Two plastic skids carry an underwater vehicle, and low down nothing keeps them from spreading. A tie is needed between them.

- The skids are 20 mm thick, with inner faces 160 mm apart. Each offers a flat underside 9 mm above the floor, which takes M5 screws from below.
- Trim discs of 50 mm hang between the skids, centred 200 and 304 mm aft of the bow and reaching down to 5 mm above the floor. They are changed from below and must stay free.
- The heave thruster stands upright over the middle, 315 mm aft of the bow, and its nozzle has a throat of 78 mm. The space straight below the throat must stay open for its wash.
- On deck the whole vehicle, 15 kg, may come down on something under the middle of the tie.
- Nothing may touch a flat floor.
- It gets wet with sea water and is seldom rinsed well.
- Quantity: 150 a year.

There are 9 mm between the skids' undersides and the floor, and a screw head has to fit in them too. A flat plate 3 mm thick with button heads of 2.75 mm leaves just over 3 mm.

The discs leave a gap from 225 to 279 mm aft. The plate fills 230 to 276, so it is 46 mm wide and clears them by 5 and 3 mm. The space below the thruster's throat begins at 315 − 39 = 276 mm, just where the plate ends. It is 200 mm long and ends flush with the skids' outer faces.

The bad case is the vehicle resting on its middle: 147 N × 180 mm / 4 = 6.6 N m. The section modulus is 46 × 3² / 6 = 69 mm³, so the stress is 96 MPa, half the yield of 5052-H32.

Two screws into each skid, 30 mm apart, keep the frame from racking. The blank is laser-cut with 5 mm corners and needs no bend. Hard anodising protects it from salt and scraping.

The model, in CadQuery:

```python
"""Belly tray. It ties the skids, and leaves the trim weights and the heave thruster's wash free.

x runs across from the middle between the skids, y aft from the bow, and z up from the tray's underside, 6 mm above the floor.
"""

import cadquery as cq

PLATE_X = 80
PLATE_T = 20
TRAY_Y = (230, 276)
TRAY_T = 3
TRAY_SCREWS = [(a * (PLATE_X + PLATE_T / 2), y) for a in (-1, 1) for y in (TRAY_Y[0] + 8, TRAY_Y[1] - 8)]
CLEAR = {2: 2.4, 2.5: 2.9, 3: 3.4, 4: 4.5, 5: 5.5, 6: 6.6}
RAIL_INNER = PLATE_X + PLATE_T

tray = (
    cq.Workplane("XY")
    .center(0, sum(TRAY_Y) / 2)
    .rect(2 * RAIL_INNER, TRAY_Y[1] - TRAY_Y[0])
    .extrude(TRAY_T)
    .edges("|Z")
    .fillet(5)
)
screw_holes = cq.Workplane("XY").pushPoints(TRAY_SCREWS).circle(CLEAR[5] / 2).extrude(TRAY_T)

result = tray.cut(screw_holes)
```
